A dispenser's fixed vertical housing holds the guide and belt drive of a slide with 104 mm of travel, and hangs on a carriage behind with M5 threads 98 mm apart in height and 76 mm across, centred 16 mm above the rail's middle, and 6 mm dowels at the same heights, 26 mm left. Measured from the rail's seat, its middle and the housing's centre line, a 200 mm rail with M3 screws every 40 mm lies 22 mm to the right; the motor (38.1 mm pilot, M4 at 47.14 mm) has its shaft 125 mm up and 15 mm to the left, with its face 7 mm behind the seat; the idler is 73 mm down; and the slide reaches 44.8 mm to either side, with ears that pass 35.5 mm ahead. From the same datum, the housing also takes two end stops (M5, 116 mm up and down, 39.5 mm right); a home switch (two M3 7 mm apart, 130 mm up, 22 mm right, with a 10 mm hole for its plug 122 mm up); the belt tightener's block (two M3 14 mm apart, 111.5 mm down, 9.5 mm left) and the fork's lock screw (M4, 97 mm down, 19.5 mm left); a spring post (M4, 160 mm up, 38 mm left); end caps 124 mm down and 170 mm up (M4, 28 mm to either side, 6 mm behind the seat); and a motor hood (M3 in both sides, 121 and 155 mm up, 4.5 mm behind the seat). The loaded slide weighs 6.2 kg, 81 mm ahead of the seat, and accelerates at 3 m/s²; 400 are needed yearly.

A channel along the whole travel suits an extrusion, here in 6063-T6, 98 mm wide and sawn 294 mm long. The rail's seat and a 2 mm shoulder are milled, because the rail takes its straightness from them.

The loaded slide pulls with 6.2 × 12.8 = 79 N at 81 mm, or 6.4 N m. The 8 mm back wall alone, less 17 mm of mounting holes, would see about 7 MPa, so the side walls need only 3 mm. They stand 1.2 mm clear of the slide and end 1.5 mm short of its ears.

The motor is sunk 3 mm into the back. That puts its face 7 mm behind the seat and leaves 5 mm of wall for its M4 threads. A pocket 3 mm deep and 22.2 mm wide guides the idler's fork while the belt is tightened. The carriage's dowels square the housing before its screws are tightened. The upper one enters a round hole 0.02 mm over size, in which an m6 dowel has only 0.008 to 0.016 mm of play. If housing and carriage each hold the 98 mm between the dowels to ±0.02 mm, they can differ by 0.04 mm, and with two round holes the housing would jam. The lower hole is therefore an upright slot, 6.02 mm wide and 8 mm long.

CAD program (build123d, mm):

```python
"""Z body: the slide's upright housing. The origin is on the rail's seat, at the rail's middle and on the housing's centre line; x points up, y left and z ahead."""

import math
from dataclasses import dataclass
from build123d import *

CLEAR = {3: 3.4, 4: 4.5, 5: 5.5, 6: 6.6, 8: 9}  # ISO 273 clearance holes
FIT, LEAD_IN = 0.02, 0.3  # press seats are reamed that much under, slip seats over; chamfer at their mouths
COLUMN_Y = 385
BEAM_Z = 454
FLOOR_W = -2  # floor beside the rail's pad
RAIL_U, BELT_U = -22, 15
RAIL_W = 15
RAIL_PITCH = 40
PAD_U, SHOULDER_H = (-33, -13), 2
CARRIAGE_L = 90
BUFFER_H = 10
OVERRUN = 2
END_STOP_L = 14
BELT_PITCH = 3
BELT_MID = 8
PULLEY_TEETH = 20
BELT_LAND = 0.4
PITCH_R = PULLEY_TEETH * BELT_PITCH / math.tau
DEGREES_PER_MM = 360 / (PULLEY_TEETH * BELT_PITCH)
MOTOR_HOLES = 47.14
MOTOR_PILOT = 38.1
MOTOR_FACE, MOTOR_POCKET, MOTOR_POCKET_R = -7, 59, 8.5  # each motor is sunk into its bed, so that the shaft runs through the pulley's teeth
PILOT_BORE = MOTOR_PILOT + 0.1
FORK_W = 22
FORK_LOW = -5
LOCK_S = -24
LOCK_U = 4.5
POCKET_S, POCKET_W, POCKET_R = (-35, 11), FORK_W + 0.2, 2.5  # guides the fork
JACK_S = -38.5
JACK_U = -5.5
JACK_HOLES = 14
JAW_L = 36
JAW_T = 12
JAW_PITCH = 12
CLAMP_PITCH = JAW_L / 2
TOOTH_JAW_U = BELT_U - PITCH_R + BELT_LAND + JAW_T / 2
SWITCH_AHEAD = 25
SWITCH_TAB = 8
SWITCH_HOLES = 7
LEAD_HOLE = 10
CHANNEL_U, LIP_W = 46, 34  # inner face and front edge of the walls
EAR_TOP = 47
EAR_SCREW_U = 49
BRIDGE_SEAT = 26.6  # under the heads of its screws
HEAD_X = -129
Z_W = 98
Z_ENDS = (-124, 170)
Z_WEB, Z_MOUNT_U, Z_CAP_SCREW_U = 8, 38, 28
Z_BACK = FLOOR_W - Z_WEB
Z_DOWEL = 6
Z_DOWEL_U = 26
Z_DOWEL_SLOT = 8  # overall length of the lower dowel's slot
POST_U = 38
POST_S = 160
HOOD_SCREW_W = -4.5
HOOD_SCREW_Z = (559, 593)


@dataclass(frozen=True)
class Stage:
    """One belt axis. Its frame has x along the rail, from the rail's middle toward the motor, and z out of the seat."""

    name: str
    frame: Plane
    at: float  # where the carriage stands
    travel: float
    rail: float
    idler: float
    motor: float
    home: int  # the end that has the switch
    seat: float  # w under the heads of the carriage's screws
    buffer: tuple = (-39.5, 20)  # u and w of the buffers on the carriage's ends
    clamp: float = 0  # the belt clamp's place on the carriage, in whole teeth

    def place(self, s, u=0, w=0, turn=0):
        return self.frame.location * Location((s, u, w), (0, 0, turn))

    def point(self, s, u, w):
        return self.frame.from_local_coords((s, u, w))

    def way(self, s, u, w):
        return self.point(s, u, w) - self.frame.origin

    @property
    def phase(self):
        """How far the belt's first tooth lies past the idler."""
        return (self.at - self.idler + BELT_PITCH / 2) % BELT_PITCH

    @property
    def switch(self):
        return self.home * (self.travel / 2 + CARRIAGE_L / 2 + SWITCH_AHEAD)

    def wheel(self, s, w=BELT_MID):
        return self.place(s, BELT_U, w, self.phase * DEGREES_PER_MM - 90)

    def rail_holes(self):
        return grid(RAIL_PITCH, 0, round(self.rail / RAIL_PITCH), 1, (0, RAIL_U))

    def buffers(self):
        return [((side * CARRIAGE_L / 2, *self.buffer), Vector(side, 0, 0)) for side in SIDES]

    def end_stops(self):
        return grid(self.travel + CARRIAGE_L + 2 * (BUFFER_H + OVERRUN) + END_STOP_L, 0, 2, 1, (0, self.buffer[0]))

    def lead_hole(self):
        return [(self.switch, RAIL_U)]

    def switch_holes(self):
        return grid(0, SWITCH_HOLES, 1, 2, (self.switch + self.home * SWITCH_TAB, RAIL_U))

    def motor_holes(self):
        return grid(MOTOR_HOLES, MOTOR_HOLES, at=(self.motor, BELT_U))

    def jack_holes(self):
        return grid(0, JACK_HOLES, 1, 2, (self.idler + JACK_S, BELT_U + JACK_U))

    def jaw_holes(self):
        return grid(JAW_PITCH, 0, 3, 1, (self.clamp, TOOTH_JAW_U))

    def clamp_screws(self):
        return [s for s, _ in grid(CLAMP_PITCH, 0, 2, 1, (self.clamp, 0))]

    def lock_hole(self):
        return [(self.idler + LOCK_S, BELT_U + LOCK_U)]


Z_BACK_Y = COLUMN_Y + LIP_W - EAR_TOP
Z_STAGE = Stage("Z", Plane((HEAD_X, Z_BACK_Y + Z_BACK, 438), (0, 0, 1), (0, -1, 0)), at=50, travel=104, rail=200,
                idler=-73, motor=125, home=1, seat=BRIDGE_SEAT, clamp=6 * BELT_PITCH)
Z_WEB_MID = FLOOR_W - Z_WEB / 2
UP = (0, 0, 1)
DOWN = (0, 0, -1)
LEFT = (-1, 0, 0)
RIGHT = (1, 0, 0)
SIDES = (-1, 1)
STANDING = (Align.CENTER, Align.CENTER, Align.MIN)


def grid(dx, dy, nx=2, ny=2, at=(0, 0)):
    """A centred rectangular pattern."""
    return [(at[0] + (i - (nx - 1) / 2) * dx, at[1] + (j - (ny - 1) / 2) * dy) for i in range(nx) for j in range(ny)]


def level(spots, z):
    return [(x, y, z) for x, y in spots]


def facing(point, way):
    return Plane(point, z_dir=way).location


def patch(xs, ys, mode=Mode.ADD):
    with Locations((sum(xs) / 2, sum(ys) / 2)):
        Rectangle(abs(xs[1] - xs[0]), abs(ys[1] - ys[0]), mode=mode)


def bosses(points, way, d, length, mode=Mode.ADD):
    with Locations(*[facing(p, way) for p in points]):
        Cylinder(d / 2, length, align=STANDING, mode=mode)


def holes(points, way, d, depth):
    bosses(points, way, d, depth, Mode.SUBTRACT)


def seats(points, way, d, depth):
    """Holes that fit, with a lead-in chamfer."""
    with Locations(*[facing(p, -Vector(way)) for p in points]):
        CounterSinkHole(d / 2, d / 2 + LEAD_IN, depth, 90)


def rounded(plane, at, length, width, radius):
    with BuildSketch(plane) as face:
        with Locations(at):
            RectangleRounded(length, width, radius)
    return face.sketch


Z_MOUNT_S = BEAM_Z - Z_STAGE.frame.origin.Z
Z_MOUNTS = grid(2 * EAR_SCREW_U, 2 * Z_MOUNT_U, at=(Z_MOUNT_S, 0))
Z_DOWELS = [(Z_MOUNT_S + s * EAR_SCREW_U, Z_DOWEL_U) for s in SIDES]


def rail_pad(stock):
    """The rail's seat and shoulder in an extruded section, with that much stock for milling."""
    patch(PAD_U, (FLOOR_W, stock))
    patch((PAD_U[0], RAIL_U - RAIL_W / 2 + stock), (FLOOR_W, SHOULDER_H))


def motor_pocket(stage, run_out=0):
    return rounded(Plane.XY.offset(MOTOR_FACE), (stage.motor + run_out / 2, BELT_U), MOTOR_POCKET + run_out, MOTOR_POCKET, MOTOR_POCKET_R)


def bed_features(stage, web, run_out=0):
    """What every bed has: the threads of rail, switch and jack block, the fork's pocket, the motor's seat and the plug's way"""
    holes(level(stage.rail_holes() + stage.switch_holes() + stage.jack_holes(), 0), DOWN, 3, web - FLOOR_W)
    pocket = rounded(Plane.XY.offset(FORK_LOW), (stage.idler + sum(POCKET_S) / 2, BELT_U), POCKET_S[1] - POCKET_S[0], POCKET_W, POCKET_R)
    extrude(pocket, FLOOR_W - FORK_LOW, mode=Mode.SUBTRACT)
    extrude(motor_pocket(stage, run_out), FLOOR_W - web - MOTOR_FACE, mode=Mode.SUBTRACT)
    seats([(stage.motor, BELT_U, MOTOR_FACE)], UP, PILOT_BORE, FLOOR_W - MOTOR_FACE)
    holes(level(stage.motor_holes(), FLOOR_W), DOWN, 4, web)
    holes(level(stage.lead_hole(), 0), DOWN, LEAD_HOLE, web - FLOOR_W)


def drive_threads(stage, web):
    """Tapped holes for the end stops and the fork's lock screw"""
    holes(level(stage.end_stops(), FLOOR_W), DOWN, 5, web)
    holes(level(stage.lock_hole(), FLOOR_W), DOWN, 4, web)


def z_body_section(stock=0):
    with BuildSketch(Plane.YZ.offset(Z_ENDS[0])) as section:
        patch((-Z_W / 2, Z_W / 2), (Z_BACK, LIP_W))
        fillet(section.vertices(), 1)
        patch((-CHANNEL_U, CHANNEL_U), (FLOOR_W, LIP_W), Mode.SUBTRACT)
        rail_pad(stock)
    return section.sketch


def z_dowel_slot():
    """The upper dowel places the housing; the lower one stands in this upright slot and only squares it"""
    with BuildSketch(Plane.XY.offset(Z_BACK)) as slot:
        with Locations(Z_DOWELS[0]):
            SlotOverall(Z_DOWEL_SLOT, Z_DOWEL + FIT)
    return slot.sketch


with BuildPart() as body:
    extrude(z_body_section(), Z_ENDS[1] - Z_ENDS[0])
    bed_features(Z_STAGE, Z_WEB)
    drive_threads(Z_STAGE, Z_WEB)
    holes(level(Z_MOUNTS, FLOOR_W), DOWN, CLEAR[5], Z_WEB)
    lower, upper = level(Z_DOWELS, Z_BACK)
    seats([upper], UP, Z_DOWEL + FIT, Z_WEB)
    extrude(z_dowel_slot(), Z_WEB, mode=Mode.SUBTRACT)
    chamfer(body.faces().sort_by(Axis.Z)[0].inner_wires().sort_by_distance(lower)[0].edges(), LEAD_IN)
    holes([(POST_S, POST_U, FLOOR_W)], DOWN, 4, Z_WEB)
    for end, way in zip(Z_ENDS, (RIGHT, LEFT)):
        holes([(end, side * Z_CAP_SCREW_U, Z_WEB_MID) for side in SIDES], way, 4, 11)
    for side in SIDES:
        holes([(z - Z_STAGE.frame.origin.Z, side * Z_W / 2, HOOD_SCREW_W) for z in HOOD_SCREW_Z], (0, -side, 0), 3, 6)

result = body.part
```
